- Joins a stepper motor to its gearhead and holds the rotor's front bearing.
- Datum: the joint face with the gearhead; plus is rearward.
- Gearhead: 60 mm square, four M4 threads on a 70 mm circle at the corners, screws put in from behind. A 45 mm bore from -2.8 to -0.3 mm centres the motor. A carrier 35 mm across turns there; its plate reaches +0.9 mm and its pins, 13 mm from the axis at most, +1.5 mm.
- Bearing: 22 mm outside, from 4.5 to 11.5 mm, pushed forward with 30 N. The shaft in front of it is 8 mm.
- Stator: face at 11 mm, honed bore 35 mm, 60 mm square with notched corners; air gap only 0.07 mm. The rotor, 34.86 mm across, begins at 13.25 mm. Windings and their insulation stand 5 mm out of it, 19 to 26.5 mm from the axis.
- Four M3 tie screws from the front, on a 60 mm circle at 30° either side of vertical, clamp the motor.
- Indoors, 4,000 a year.

With 0.07 mm of air round the rotor, the bearing must follow the stator's bore. A 34.98 mm spigot, 1.5 mm long, enters that bore and is turned in one chucking with the 22 mm bearing seat.

The body is an A380 die casting, worth its tool at this volume. A square flange 7 mm thick takes the gearhead's screws; behind it the outline follows the stator's notches, which leave room for the M4 heads.

The winding room is cored to 4.5 mm from the joint face, 1.5 mm beyond the windings, inside walls of 2.4 to 2.8 mm. A groove parts the spigot from the bearing's hub, which avoids one thick lump of metal.

In front, a 44.98 mm register stands 2.5 mm out to centre the gearhead. Inside it the face is dished 2 mm, so the carrier's pins keep 0.5 mm. The lip that stops the bearing is then 2.5 mm thick. The tie screws' heads sink 3.2 mm into the flange and leave the joint face flat.

The model, in FreeCAD:

```python
"""Front bracket."""

import math
import FreeCAD as App
import Part
from FreeCAD import Vector

FRAME = 60
CORNER_R = 4
NOTCH_MOUTH = 18.7  # the motor's corner notches, from the middle
NOTCH_ROOT = 20.7
NOTCH_R = 3
FLANGE_T = 7
FRONT_L = 11
LEAD_IN = 0.3  # chamfer of seat, spigot and register
SLIP = 0.02  # play of spigot and register in their bores, taken off their diameters
STOCK = 0.4  # on machined faces
OUTER_DRAFT = 1.2  # of the bracket's sides
CORE_DRAFT = 2
PIN_DRAFT = 4
CORE_PIN_TIP = 2.6
CAST_R = 0.5
CLEARANCE = {2.5: 2.9, 3: 3.4, 4: 4.5}
ROTOR_BEARING = (8, 22, 7, 12.5)  # 608
MOUNT_CIRCLE = 70
CORNERS = (45, 135, 225, 315)
MOTOR_M = 4
REGISTER_D = 45  # centres the motor
BORE_D = 35
TIE_CIRCLE, TIES = 60, (60, 120, 240, 300)  # beside the notches, above and below
TIE_M = 3
TIE_HEAD_D, TIE_HEAD_DEEP = 6, 3.2
BRACKET_WALL, TIE_BOSS_R = 2.7, 3
BEARING_HUB_D, HUB_GROOVE_DEEP = 26, 5.5
SPIGOT_H = 1.5  # enters the stator's bore
SPIGOT_BORE = 31.6
FRONT_FLOOR, FRONT_LIP, FRONT_HOLE = 4.5, 4.5, 16
REGISTER_H, REGISTER_BORE, FRONT_DISH = 2.5, 40, 2


def polar(radius, angle):
    return radius * math.cos(math.radians(angle)), radius * math.sin(math.radians(angle))


def spun(point, angle):
    c, s = polar(1, angle)
    return point[0] * c - point[1] * s, point[0] * s + point[1] * c


def slope(angle):
    return math.tan(math.radians(angle))


def heading(start, end):
    return math.degrees(math.atan2(end.y - start.y, end.x - start.x))


def turn_between(start, end):
    """The turn from one angle to another, the short way round."""
    return (end - start + 180) % 360 - 180


def circle_of(diameter, angles):
    """Places on a bolt circle."""
    return [Vector(*polar(diameter / 2, a)) for a in angles]


def at_each(shape, places):
    return [shape.translated(place) for place in places]


def half_section(points):
    """A face to revolve, from (diameter, z) corners."""
    corners = [Vector(d / 2, 0, z) for d, z in points]
    return Part.Face(Part.makePolygon(corners + corners[:1]))


def revolve(section):
    return section.revolve(Vector(0, 0, 0), Vector(0, 0, 1), 360)


def rounded(points, radius):
    """A counterclockwise outline, given by the arcs at its corners.

    Each arc is (centre, radius, angle of the outward normal at its start, turn);
    radius and turn are negative at inward corners.
    """
    points = [Vector(*p) for p in points]
    arcs = []
    for before, point, after in zip(points[-1:] + points[:-1], points, points[1:] + points[:1]):
        start, end = heading(before, point) - 90, heading(point, after) - 90
        turn = turn_between(start, end)
        r = math.copysign(radius, turn)
        normals = Vector(*polar(1, start)) + Vector(*polar(1, end))
        centre = point - normals * (r / (1 + math.cos(math.radians(turn))))
        arcs.append((centre, r, start, turn))
    return arcs


def drafted(outline, z_from, z_to, angle):
    """The outline drawn from one height to another, its sides leaning in by that angle."""
    lean = abs(z_to - z_from) * slope(angle)

    def side_line(centre, radius, normal):
        return [centre + Vector(*polar(radius - inset, normal), z) for z, inset in ((z_from, 0), (z_to, lean))]

    sides, rims = [], ([], [])
    for arc, after in zip(outline, outline[1:] + outline[:1]):
        centre, radius, start, turn = arc
        first, middle, last = [side_line(centre, radius, start + turn * t) for t in (0, 0.5, 1)]
        following = side_line(*after[:3])
        # conical corner
        sides.append(Part.makeLine(*first).revolve(centre, Vector(0, 0, math.copysign(1, turn)), abs(turn)))
        for rim, a, b, c in zip(rims, first, middle, last):
            rim.append(Part.Arc(a, b, c).toShape())
        # flat side up to the next corner
        if last[0].distanceToPoint(following[0]) > 1e-6:
            sides.append(Part.Face(Part.makePolygon([last[0], last[1], following[1], following[0], last[0]])))
            for rim, a, b in zip(rims, last, following):
                rim.append(Part.makeLine(a, b))
    ends = [Part.Face(Part.Wire(rim)) for rim in rims]
    return Part.Solid(Part.Shell(sides + ends))


def edges_at(part, z):
    """The edges that lie level at that height, the longest last."""
    level = [e for e in part.Edges if e.BoundBox.ZLength < 1e-3 and abs(e.CenterOfMass.z - z) < 1e-3]
    return sorted(level, key=lambda e: e.Length)


def widened(diameter, depth, angle):
    return diameter + 2 * depth * slope(angle)


def screw_hole(size, head_d, head_to, through):
    """A counterbored clearance hole that runs up from z = 0."""
    head = Part.makeCylinder(head_d / 2, head_to)
    return head.fuse(Part.makeCylinder(CLEARANCE[size] / 2, through)).removeSplitter()


def frame_outline():
    side = FRAME / 2
    return rounded([(side, -side), (side, side), (-side, side), (-side, -side)], CORNER_R)


def notched_corners(inset=0):
    side, mouth, root = FRAME / 2 - inset, NOTCH_MOUTH - 0.8 * inset, NOTCH_ROOT - 0.8 * inset
    return [spun(p, 90 * k) for k in range(4) for p in ((side, mouth), (root, root), (mouth, side))]


def motor_outline():
    """The square with notched corners that stator and bracket share."""
    return rounded(notched_corners(), NOTCH_R)


def cored_screw_hole(mouth, head_d, head_to, end):
    """A counterbored M3 hole as cast; its pin comes from the head's side."""
    head = head_d - STOCK
    return core_pin((head, mouth), (widened(head, mouth - head_to, 6), head_to - STOCK), (CLEARANCE[3] - 0.1, head_to - STOCK), (CORE_PIN_TIP, end))


def core_pin(*corners):
    """A hole with flat ends, from its (diameter, z) corners."""
    return revolve(half_section([(0, corners[0][1]), *corners, (0, corners[-1][1])]))


def well_outline():
    """The room for the coil ends."""
    outline = []
    for centre, r, start, turn in rounded(notched_corners(BRACKET_WALL), 1.2):
        ties = [t for t in circle_of(TIE_CIRCLE, TIES) if t.distanceToPoint(centre) < TIE_BOSS_R]
        if not ties:
            outline.append((centre, r, start, turn))
            continue
        # a tie's boss takes the corner's place, with a fillet on either side
        tie, end = ties[0], start + turn
        fillets = []
        for angle, way in ((start, -1), (end, 1)):
            normal, along = Vector(*polar(1, angle)), Vector(*polar(1, angle + 90))
            out = (centre - tie).dot(normal)
            fillets.append(tie + normal * out + along * (way * math.sqrt((TIE_BOSS_R + r) ** 2 - out ** 2)))
        first, last = fillets
        onto, off = heading(first, tie), heading(last, tie)
        outline += [(first, r, start, turn_between(start, onto)),
                    (tie, -TIE_BOSS_R, onto, turn_between(onto, off)),
                    (last, r, off, turn_between(off, end))]
    return outline


def hub_coring(top, mouth, way):
    """(diameter, z) corners from the spigot's end, round the groove that parts it from the bearing's hub, to the mouth of the seat."""
    floor = mouth + way * HUB_GROOVE_DEEP
    return [(SPIGOT_BORE, top), (widened(SPIGOT_BORE, -abs(floor - top), 3.5), floor), (widened(BEARING_HUB_D, HUB_GROOVE_DEEP, PIN_DRAFT), floor),
            (BEARING_HUB_D, mouth), (ROTOR_BEARING[1] - 2 * STOCK, mouth)]


def cast_front_bracket():
    """The front bracket as it leaves the die; it parts at the flange's face."""
    face, top, nose = FRONT_L + STOCK, FRONT_L + SPIGOT_H + STOCK, -REGISTER_H - STOCK
    spigot, register, seat = BORE_D + 2 * STOCK, REGISTER_D + 2 * STOCK, ROTOR_BEARING[1] - 2 * STOCK
    casting = drafted(frame_outline(), -STOCK, FLANGE_T, OUTER_DRAFT)
    casting = casting.fuse(drafted(motor_outline(), -STOCK, face, OUTER_DRAFT)).removeSplitter()
    casting = casting.cut(drafted(well_outline(), face, FRONT_FLOOR, CORE_DRAFT))
    casting = casting.fuse(revolve(half_section([
        (0, FRONT_FLOOR), (widened(spigot, top - FRONT_FLOOR, CORE_DRAFT), FRONT_FLOOR), (spigot, top), (0, top)]))).removeSplitter()
    casting = casting.fuse(revolve(half_section([
        (0, 0), (widened(register, -nose, PIN_DRAFT), 0), (register, nose), (0, nose)]))).removeSplitter()
    casting = casting.cut(revolve(half_section([
        (0, top), *hub_coring(top, FRONT_LIP + ROTOR_BEARING[2], -1), (widened(seat, -ROTOR_BEARING[2], PIN_DRAFT), FRONT_LIP + STOCK),
        (FRONT_HOLE - STOCK, FRONT_LIP + STOCK), (widened(FRONT_HOLE, -5, 6), FRONT_DISH),
        (REGISTER_BORE, FRONT_DISH), (widened(REGISTER_BORE, -nose, 7), nose), (0, nose)]))).removeSplitter()
    casting = casting.makeFillet(CAST_R, edges_at(casting, FRONT_FLOOR) + edges_at(casting, FRONT_DISH)[-1:])
    mount = core_pin((CLEARANCE[MOTOR_M] - STOCK, -STOCK), (widened(CLEARANCE[MOTOR_M] - STOCK, -FLANGE_T, PIN_DRAFT), FLANGE_T))
    casting = casting.cut(at_each(mount, circle_of(MOUNT_CIRCLE, CORNERS)))
    tie = cored_screw_hole(-STOCK, TIE_HEAD_D, TIE_HEAD_DEEP, face)
    return casting.cut(at_each(tie, circle_of(TIE_CIRCLE, TIES)))


spigot, register, seat = BORE_D - SLIP, REGISTER_D - SLIP, ROTOR_BEARING[1]
top, mouth, beyond = FRONT_L + SPIGOT_H, FRONT_LIP + ROTOR_BEARING[2], 2 * FRAME
bracket = cast_front_bracket()
# stator face, spigot and bearing seat
bracket = bracket.cut(revolve(half_section([
    (0, -1), (FRONT_HOLE, -1), (FRONT_HOLE, FRONT_LIP), (seat, FRONT_LIP), (seat, mouth - LEAD_IN), (seat + 2 * LEAD_IN, mouth), (seat + 2 * LEAD_IN, top),
    (spigot - 2 * LEAD_IN, top), (spigot, top - LEAD_IN), (spigot, FRONT_L), (beyond, FRONT_L), (beyond, top + 1), (0, top + 1)])))
# flange face and register
bracket = bracket.cut(revolve(half_section([
    (0, -REGISTER_H), (register - 2 * LEAD_IN, -REGISTER_H), (register, LEAD_IN - REGISTER_H), (register, 0),
    (beyond, 0), (beyond, -REGISTER_H - 1), (0, -REGISTER_H - 1)])))
bracket = bracket.cut(at_each(Part.makeCylinder(CLEARANCE[MOTOR_M] / 2, FLANGE_T), circle_of(MOUNT_CIRCLE, CORNERS)))
bracket = bracket.cut(at_each(screw_hole(TIE_M, TIE_HEAD_D, TIE_HEAD_DEEP, FRONT_L), circle_of(TIE_CIRCLE, TIES)))

result = bracket.removeSplitter()
Part.show(result)
```
